The frame of a prosthetic left hand carries five digits and their drives. Datum: centre of the forearm tube's front face; x to the fingertips, y to the little finger, z up; mm.

- Tube: socket 41.3 across, 14 deep; M3 screws 8 behind the datum, straight down and 40° each side; leads pass through.
- Knuckle blocks 11 x 11, reaching 16 behind their pins. Pins at z 8: index (78.5, −33.5), middle (82.5, −10), ring (85, 8.5), little (83, 30.5); turned 20 and 5.5° to the thumb, 1.5 and 9° away; rising 0, 2, 4, 8°. The fingers are 14, 15, 14 and 12 wide and swing down to 85°.
- Thumb pin (36, −48.5, −26); digit along (0.12, −0.32, −0.94), hinge along (0.32, −0.88, 0.34); 14 wide, swings 60°. Its block is as the fingers'.
- Block screws: 2.2 mm tapping, one a block, 11.5 behind the pin. A finger's goes in from below, 3.1 to the thumb's side; the thumb's from the wrist's side, 3.1 back along its hinge.
- Drive bed: x 4 to 57.5, y −34 to 27.5, top z 13.4; its pulleys' screw heads stand to z 14.9, as far forward as x 42. 2.2 mm tapping screws up at (15.6, −30.5), (16, 17.8), (54.5, −15.5), (54.5, 13.5), into bosses that it meets at z 7.8. The thumb's cord leaves it at (21, −31.5, 11.1).
- Cover below z −7, x 2.6 to 65.4, from y −34.4 out to the little finger's side; M2.5 screws at (9, −25), (8.5, 18), (61.5, −15.5), (61.5, 13.5).
- Loads: 100 N upward at (38, 24); 15 N at any fingertip.
- 40 a year.

Five pockets at five different angles, a hollow for the drives and a hand's outer shape make this a piece for printing, in PETG. It stands on its wrist spigot, so the finger pockets stand upright.

The spigot is 41 mm across and 13 mm long. A lean puts 100 N × 38 mm = 3.8 N m on it, about 1.2 MPa in a 41/35 mm ring. It also acts 24 mm off the axis: that twists the spigot by 2.4 N m, which is 0.4 MPa of shear in the ring and 39 N on each of the three wrist screws. The 35 mm bore for the leads has a flat floor 8 mm below the axis. That leaves solid plastic underneath for the three inserts, whose holes are 6 mm deep.

Each pocket is 11.3 mm square, 0.3 mm over its block, with a 1.85 mm wall for the block's screw to bear on. The general wall is 2.1 mm, but the flank that carries the thumb is left full, and a mound over the thumb's pocket is blended into it by 4 mm. The mound's nose is cut back for the thumb's swing. Screw bosses run on into the nearest wall, so none stands free.

The part in build123d (millimetres):

```python
"""Palm shell. The origin is on the arm's axis, 2 behind the brief's datum: x here is the brief's x plus 2."""

import functools
import math
from build123d import *

SEAM = 0.2  # gap round covers
SLIP = 0.3  # play across pockets and spigots
LAND = 1  # flat on an edge that would run out sharp
TAP_PILOT = 1.9
TAP_CLEAR = 2.6
TAP_SINK = 5
INSERT_HOLE = 6
LID_SCREW = 2.5
LID_POST = 7.5
FRAME_SCREW = 3
BACK, BELLY = 5, 6
NOTCH = 48  # half of the V under each hinge
HINGE = {
    # pin; radius of the barrel round it; height of the closing cord; degrees of a lip that the cord bends round
    "knuckle": (3, 3.4, -4.2, 45),
    "middle joint": (2.5, 2.9, -3, 35),
    "end joint": (2.5, 2.9, -2, 25),
}
HINGE_GAP = 0.3
LIP_R = 2
CORD_D = 0.8
BLOCK_W = 11
BLOCK_L = 16
BLOCK_SCREW = (-11.5, -3.1)
CORD_WAY = 2.2
KNUCKLE_Z = 8
DIGITS = {
    # knuckle; its yaw, pitch, roll; width; width of its tongues; lengths of the segments; their flexion at rest, where their backs butt
    "index": ((80.5, -33.5, KNUCKLE_Z), (-20, 0, 0), 14, 8, (32, 30, 24), (0, 0, 0)),
    "middle": ((84.5, -10, KNUCKLE_Z), (-5.5, -2, 0), 15, 8, (33, 30, 29), (0, 2, 0)),
    "ring": ((87, 8.5, KNUCKLE_Z), (1.5, -4, 0), 14, 8, (31, 29, 23), (0, 7, 0)),
    "little": ((85, 30.5, KNUCKLE_Z), (9, -8, 0), 12, 7, (29, 24, 22), (0, 14, 13)),
    "thumb": ((38, -48.5, -26), (-70, 70, 90), 14, 7, (37, 35), (0, 8)),
}
FINGERS = ("index", "middle", "ring", "little")
SPLAY = {"index": -4, "ring": 3.5}  # these two stand askew to their knuckle's axis: they fan out when straight, and close side by side
WRIST_X = 2
PALM = [
    # x, far side, top, crease on the back, near side, its top, its foot, where the underside begins, bottom, blend of the far corners
    (WRIST_X, 22.5, 22, -15, -24.5, 10, -10, -12, -23, 17),
    (12, 24, 21.5, -24, -43.5, 11.5, -6, -28, -23, 13),
    (26, 26.5, 21, -31, -43.5, 13.5, -10, -35, -23, 11),
    (42, 29.5, 20, -36, -43.5, 15.5, -9, -34, -23, 11),
    (55, 32.5, 19.5, -37.5, -43.5, 16.5, -4, -30.5, -23, 11),
    (67, 35, 19, -37.5, -43.5, 16.5, -4, -33, -13, 10),
    (77, 37.5, 18.5, -37, -43, 16.5, -2, -36, -6, 7),
    (88, 38, 18.5, -36, -42, 16.5, 0, -36, -4, 6),
]
MOUND = [
    # z, rear, front, outer side, inner side
    (-28, 27, 37, -50, -43),
    (-24, 21, 43, -55, -37),
    (-17, 17, 49, -56.5, -32),
    (-8, 12, 52, -53.5, -28),
    (2, 8.5, 52, -49, -26),
    (11, 11, 48, -42.8, -26),
]
MOUND_BLEND = 4  # into the palm's flank
RIM_CENTRE, RIM_R, RIM_W, RIM_TOP, LIP_W = (-115, 10), 199, 17, 17.3, 2.8
SLOT_AT, SLOT_L, SLOT_W, SLOT_TURN, SLOT_DEPTH = (25, -36.5, 15.5), 10, 2.5, -60, 5
STUD_OFF, STUD_D, STUD_H = 2, 3, 2  # the round stud that stands in the slot
PALM_WALL, ROOM_END, ROOM_TOP = 2.1, 63, 13.8
COVER_Z, COVER_Y, COVER_X = -7, -34.4, (4.6, 67.4)
COVER_SCREWS = {(11, -25): (-1, -1), (10.5, 18): (-1, 1), (63.5, -15.5): (1, 0), (63.5, 13.5): (1, 0)}  # place: the way to its wall
SPIGOT_D, SPIGOT_BORE, SPIGOT_FLAT, SPIGOT_L = 41, 35, -8, 13
WRIST_SCREW_X, WRIST_SCREWS = -6, (230, 270, 310)  # angles about the arm from +y
CLAMP_WAY = 8  # width of the room behind a knuckle block
SHAFT_OFF = 5.5
PULLEY_R = 3.4
GROOVE_Z = 9.3
BED_Z = 1.8
BED_T = 6
BANK_X = 36.5
BANK_Y = -23.2
SERVO_PITCH = 12.6
SERVOS = {name: (BANK_X, BANK_Y + k * SERVO_PITCH, 180 * (k % 2)) for k, name in enumerate(FINGERS)} | {"thumb": (14, -4.5, 90)}  # middle of the case, its turn
BED_SCREWS, BED_POST, BED_PILOT = {(17.6, -30.5): (-1, -1), (18, 17.8): (-1, 1), (56.5, -15.5): (1, 0), (56.5, 13.5): (1, 0)}, 6, 8
NOSE_X, THUMB_NOSE = 55, (23, -31.5)  # where the cords turn down to their blocks
WINDS = {"index": -1, "middle": 1, "ring": -1, "little": 1, "thumb": 1}  # the sense about +z in which a pulley takes cord in
LOW = (Align.CENTER, Align.CENTER, Align.MIN)
FLIP = Rot(180, 0, 0)


def rod(a, b, d):
    """A cylinder from point a to point b."""
    way = Vector(b) - Vector(a)
    return Solid.make_cylinder(d / 2, way.length, Plane(a, z_dir=way))


def posts(places, z0, z1, d):
    """Upright cylinders between two heights."""
    return [rod((x, y, z0), (x, y, z1), d) for x, y in places]


def ears(places, z0, z1, d):
    """Upright posts that run on into the wall or corner beside them."""
    reach = 16
    with BuildPart() as ear:
        with BuildSketch(Plane.XY.offset(z0)):
            for (x, y), (u, v) in places.items():
                with Locations((x + u * reach / 2, y + v * reach / 2)):
                    RectangleRounded(d + abs(u) * reach, d + abs(v) * reach, d / 2 - 0.1)
        extrude(amount=z1 - z0)
    return ear.solids()


def prism(solid, plane, length):
    """A solid's section in this plane, drawn out along the plane's normal."""
    return [Solid.extrude(face, plane.z_dir * length) for face in solid.intersect(Face.make_rect(400, 400, plane)).faces()]


def slab(x, y, z):
    """A box between these limits."""
    return Solid.make_box(x[1] - x[0], y[1] - y[0], z[1] - z[0], Plane((x[0], y[0], z[0])))


def round_arm(x, r, angle):
    """A point at this radius and angle about the arm's axis."""
    return (x, r * math.cos(math.radians(angle)), r * math.sin(math.radians(angle)))


def even(rows, count):
    """Rows at even steps, on curves that pass through the given ones and never overshoot them."""
    steps = [math.hypot(b[0] - a[0], max(abs(v - u) for u, v in zip(a[1:], b[1:]))) for a, b in zip(rows, rows[1:])]
    rates = [[(v - u) / h for u, v in zip(a, b)] for a, b, h in zip(rows, rows[1:], steps)]
    slopes = [rates[0], *([2 * p * q / (p + q) if p * q > 0 else 0 for p, q in zip(a, b)] for a, b in zip(rates, rates[1:])), rates[-1]]
    out = []
    for i in range(count):
        s, k = i * sum(steps) / (count - 1), 0
        while k < len(steps) - 1 and s > steps[k]:
            s, k = s - steps[k], k + 1
        t, h = s / steps[k], steps[k]
        ends = zip(rows[k], rows[k + 1], slopes[k], slopes[k + 1])
        out.append([(1 + 2 * t) * (1 - t) ** 2 * a + t * (1 - t) ** 2 * h * p + t * t * (3 - 2 * t) * b + t * t * (t - 1) * h * q for a, b, p, q in ends])
    return out


def rounded(plane, corners):
    """A polygon of corners (u, v, setback), each blended from that far along its sides."""
    points = [Vector(u, v) for u, v, _ in corners]
    blends = []
    for k, p in enumerate(points):
        back, ahead = (side * min(corners[k][2] / side.length, 0.47) for side in (points[k - 1] - p, points[(k + 1) % len(points)] - p))
        blends.append((p + back, p, p + ahead))
    edges = []
    for k, blend in enumerate(blends):
        edges += [Edge.make_bezier(*blend), Edge.make_line(blend[2], blends[(k + 1) % len(blends)][0])]
    return plane * Wire(edges)


RUN = BELLY * math.tan(math.radians(NOTCH))  # how far a notch's face runs along the belly
LIP_PATH = LIP_R + CORD_D / 2  # the radius of a cord's middle round a lip


def across(x, r, y0, y1):
    """A cylinder on the hinge axis at x."""
    return rod((x, y0, 0), (x, y1, 0), 2 * r)


def lip(kind, turn=None, r=LIP_R):
    """A point x, z on the rounded lip ahead of a hinge, so far round from its crest; without a turn, its centre. The lip behind is its mirror image."""
    level, used = HINGE[kind][2], math.radians(HINGE[kind][3])
    z = level - LIP_PATH
    x = -(z + LIP_R * math.cos(used)) * math.tan(math.radians(NOTCH)) + LIP_R * math.sin(used)
    return (x, z) if turn is None else (x - r * math.sin(math.radians(turn)), z + r * math.cos(math.radians(turn)))


CORD_Z = HINGE["knuckle"][2]


def knuckle_place(name):
    at, (yaw, pitch, roll) = DIGITS[name][:2]
    return Pos(*at) * Rot(0, 0, yaw) * Rot(0, pitch, 0) * Rot(roll, 0, 0)


BLOCK_GRIP = 2  # from a knuckle block to its screw's head: the wall, and the pocket's play on that side
SWING_GAP = 0.5


def palm_loft(wall=0.0):
    """The back of the hand with its crease and sloping facet; with wall, the room inside."""
    rows = even(PALM, 20)
    sections = []
    for k, (x, far, top, crease, near, near_top, foot, under, bottom, blend) in enumerate(rows[:-3] if wall else rows):
        a, b = rows[max(k - 1, 0)], rows[min(k + 1, len(rows) - 1)]
        inset = [wall * math.hypot(1, (v - u) / (b[0] - a[0])) for u, v in zip(a, b)]
        far, top, crease, near, bottom = far - wall, top - wall, crease + 0.3 * wall, near + inset[4], bottom + inset[8]
        near_top, foot, under = near_top - 0.6 * wall, foot + 0.5 * inset[8], under + 0.5 * inset[4]
        chine = math.hypot(under - near, foot - bottom)
        corners = [(far, bottom, blend - wall), (far, top - 1, blend - wall), (0.3 * far + 0.7 * crease, top + 0.3, 7), (crease, top - 0.8, 1.2)]
        corners += [(near, near_top, 2.6 - wall / 2), (near, foot, 0.35 * chine), (under, bottom, 0.35 * chine)]
        sections.append(rounded(Plane.YZ.offset(x), corners))
    return Solid.make_loft(sections)


def thumb_mound():
    """Its nose is cut back for the thumb's swing."""
    sections = []
    for z, rear, front, outer, inner in even(MOUND, 10):
        r = 0.3 * min(front - rear, inner - outer)
        corners = [(rear, outer + 0.25 * r, 0.7 * r), (rear + 0.7 * (front - rear), outer, 0.5 * r), (front, outer + 1.2 * r, 0.6 * r), (front, inner, r), (rear, inner, r)]
        sections.append(rounded(Plane.XY.offset(z), corners))
    with BuildPart() as mound:
        add(Solid.make_loft(sections))
        with BuildSketch(Plane(knuckle_place("thumb") * Plane.XZ.location)):
            Polygon((-LAND, 20), (-LAND, -LAND), (-RUN - SWING_GAP, -BELLY), (-RUN - SWING_GAP, -30), (12, -30), (12, 20), align=None)
        extrude(amount=30, both=True, mode=Mode.SUBTRACT)
    return mound.part


@functools.cache
def palm_bodies():
    """The palm's outer body, and the room in it. The flank that carries the thumb is left full."""
    with BuildPart() as room:
        add(palm_loft(PALM_WALL))
        with BuildSketch(Plane.XZ.offset(SEAM - COVER_Y)):
            rear = COVER_X[0] - SEAM
            Polygon((rear, -40), (ROOM_END, -40), (ROOM_END, ROOM_TOP), (ROOM_END - 9, ROOM_TOP), (ROOM_END - 19, ROOM_TOP + 8), (rear, ROOM_TOP + 8), align=None)
        extrude(amount=-100, mode=Mode.INTERSECT)
    return palm_loft(), room.part


def knuckle_rim_cut():
    """Leaves the groove, the band and its lip along the knuckles, and the chamfer under them."""
    x, axis = RIM_CENTRE[0] + RIM_R, Axis((*RIM_CENTRE, 0), (0, 0, 1))
    groove, lip = (x - RIM_W, RIM_TOP - 1.1), (x - LIP_W, RIM_TOP - 1.5)
    with BuildPart() as cut:
        with BuildSketch(Plane.XZ.offset(-RIM_CENTRE[1]), mode=Mode.PRIVATE) as profile:
            with BuildLine():
                ThreePointArc((x - 30, 21.5), (x - 24, 18.4), groove)
                ThreePointArc(groove, (x - 10, RIM_TOP), lip)
                ThreePointArc(lip, (x - 0.9, RIM_TOP - 1), (x, 14.6))
                Polyline((x, 14.6), (x, 6), (x - 9.5, -5), (x - 9.5, -20), (x + 30, -20), (x + 30, 30), (x - 30, 30), (x - 30, 21.5))
            make_face()
        revolve(profile.sketch.rotate(axis, -25), axis, 40)
    return cut.part


def block_screw_place(name):
    """In its block's coordinates. A finger's goes in from the belly, the thumb's from the back."""
    return Pos(*BLOCK_SCREW, -BELLY - BLOCK_GRIP) * FLIP if name in FINGERS else Pos(*BLOCK_SCREW, BACK + BLOCK_GRIP)


def knuckle_cuts(name):
    """A digit's pocket, the hole for its screw, and the room behind for its cord and clamp screw; for a finger also its room to swing."""
    half = SLIP / 2
    with BuildPart() as cuts:
        add(slab((-BLOCK_L, 0), (-BLOCK_W / 2 - half, BLOCK_W / 2 + half), (-BELLY - half, BACK + half)))
        add(slab((-BLOCK_L - (10 if name in FINGERS else 3), 1 - BLOCK_L), (-CLAMP_WAY / 2, CLAMP_WAY / 2), (CORD_Z - CORD_D, BACK - 0.5)))
        if name in FINGERS:
            with BuildSketch(Plane.XZ):
                Polygon((-1.3, BACK + 0.6), (-1.3, -0.5), (-RUN - SWING_GAP, -BELLY), (-RUN - SWING_GAP, -30), (12, -30), (12, BACK + 0.6), align=None)
                Circle(HINGE["knuckle"][1] + 2 * HINGE_GAP)
            extrude(amount=DIGITS[name][2] / 2 + SWING_GAP + (SLIP if name in SPLAY else 0), both=True)
        else:
            add(across(0, HINGE["knuckle"][1] + 2 * HINGE_GAP, -DIGITS[name][2], DIGITS[name][2] / 2 + SWING_GAP))
        add([block_screw_place(name) * hole for hole in posts([(0, 0)], -BLOCK_GRIP, 0, TAP_CLEAR) + posts([(0, 0)], 0, 22, TAP_SINK)])
    return knuckle_place(name) * cuts.part


CORD_LEVEL = BED_Z + GROOVE_Z  # the plane of the pulleys' grooves, under the back of the hand
CORD_R = PULLEY_R + 0.05


def servo_place(name):
    x, y, turn = SERVOS[name]
    return Pos(x, y, BED_Z) * Rot(0, 0, turn) * Pos(-SHAFT_OFF, 0, 0)


def cord_mouth(name):
    """Where the closing cord turns into its knuckle block."""
    return (knuckle_place(name) * Pos(2 - BLOCK_L, 0, CORD_Z + CORD_WAY - 1.2 * CORD_D)).position


def cord_leaves(name):
    """The angle about a pulley at which its cord runs off."""
    x, y = THUMB_NOSE if name == "thumb" else tuple(cord_mouth(name))[:2]
    hub = servo_place(name).position
    return math.degrees(math.atan2(y - hub.Y, x - hub.X) + WINDS[name] * math.acos(CORD_R / math.hypot(x - hub.X, y - hub.Y)))


def on_pulley(name, wound):
    """A point of the cord, so many degrees along its wrap."""
    angle, hub = math.radians(cord_leaves(name) + WINDS[name] * wound), servo_place(name).position
    return Vector(hub.X + CORD_R * math.cos(angle), hub.Y + CORD_R * math.sin(angle), CORD_LEVEL)


def cord_corners(name):
    """The closing cord's straight runs: from its pulley to the bed's nose, down to the block's mouth, and on to the knuckle."""
    start, mouth = on_pulley(name, 0), cord_mouth(name)
    x, y = THUMB_NOSE if name == "thumb" else (NOSE_X, start.Y + (mouth.Y - start.Y) * (NOSE_X - start.X) / (mouth.X - start.X))
    return [start, Vector(x, y, CORD_LEVEL), mouth, (knuckle_place(name) * Pos(-lip("knuckle")[0], 0, CORD_Z)).position]


outer, room = palm_bodies()
near, rear = COVER_Y - SEAM, COVER_X[0] - SEAM
bosses = ears(BED_SCREWS, BED_Z + BED_T, 30, BED_POST) + ears(COVER_SCREWS, -30, 30, LID_POST)
with BuildPart() as palm:
    add(outer)
    add(thumb_mound())
    fillet(palm.edges(Select.NEW), MOUND_BLEND)
    # The opening for the cover, with a land where it runs out on the flank
    lands = prism(palm.part, Plane((0, near - LAND, 0), z_dir=(0, 1, 0)), LAND) + prism(outer, Plane.YZ.offset(rear - LAND), LAND)
    add(slab((rear - LAND, COVER_X[1] + SEAM), (near - LAND, 60), (-40, COVER_Z)), mode=Mode.SUBTRACT)
    add(lands)
    add([room.cut(*bosses), knuckle_rim_cut()], mode=Mode.SUBTRACT)
    add(posts(BED_SCREWS, BED_Z + BED_T, BED_Z + BED_T + BED_PILOT, TAP_PILOT) + posts(COVER_SCREWS, COVER_Z, COVER_Z + INSERT_HOLE, LID_SCREW + 1), mode=Mode.SUBTRACT)
    # Wrist spigot
    with BuildSketch(Plane.XY) as spigot:
        Polygon((WRIST_X + 1, 0), (WRIST_X + 1, SPIGOT_D / 2), (WRIST_X - SPIGOT_L, SPIGOT_D / 2), (WRIST_X - SPIGOT_L, 0), align=None)
        chamfer(spigot.vertices().group_by(Axis.X)[0].sort_by(Axis.Y)[-1], 1)
    revolve(axis=Axis.X)
    add(rod((WRIST_X - SPIGOT_L, 0, 0), (rear, 0, 0), SPIGOT_BORE) & slab((-20, 20), (-20, 20), (SPIGOT_FLAT, 20)), mode=Mode.SUBTRACT)
    add([rod(round_arm(WRIST_SCREW_X, SPIGOT_D / 2, a), round_arm(WRIST_SCREW_X, SPIGOT_D / 2 - INSERT_HOLE, a), FRAME_SCREW + 1) for a in WRIST_SCREWS], mode=Mode.SUBTRACT)
    for name in DIGITS:
        add(knuckle_cuts(name), mode=Mode.SUBTRACT)
    # The thumb cord's way slants into the flank; a notch blunts the edge that it leaves
    nose, mouth = cord_corners("thumb")[1:3]
    edge = nose + (mouth - nose) * (near - (CORD_WAY + 1) / 2 - nose.Y) / (mouth.Y - nose.Y)
    add([rod(nose, mouth, CORD_WAY + 1), rod(edge, edge + (0, CORD_WAY, 0), CORD_WAY + 0.8)], mode=Mode.SUBTRACT)
    facet = Plane(SLOT_AT, x_dir=(1, 0, 0), z_dir=(0, -0.45, 1))
    with BuildSketch(facet):
        SlotOverall(SLOT_L, SLOT_W, rotation=SLOT_TURN)
    extrude(amount=SLOT_DEPTH, mode=Mode.SUBTRACT)
    with BuildPart(facet.location * Rot(0, 0, SLOT_TURN) * Pos(STUD_OFF, 0, -LAND)) as stud:
        Cylinder(STUD_D / 2, STUD_H + LAND, align=LOW)
        fillet(stud.edges().filter_by(GeomType.CIRCLE).sort_by(Axis.Z)[-1], STUD_D / 2 - 0.2)

result = palm.part
```
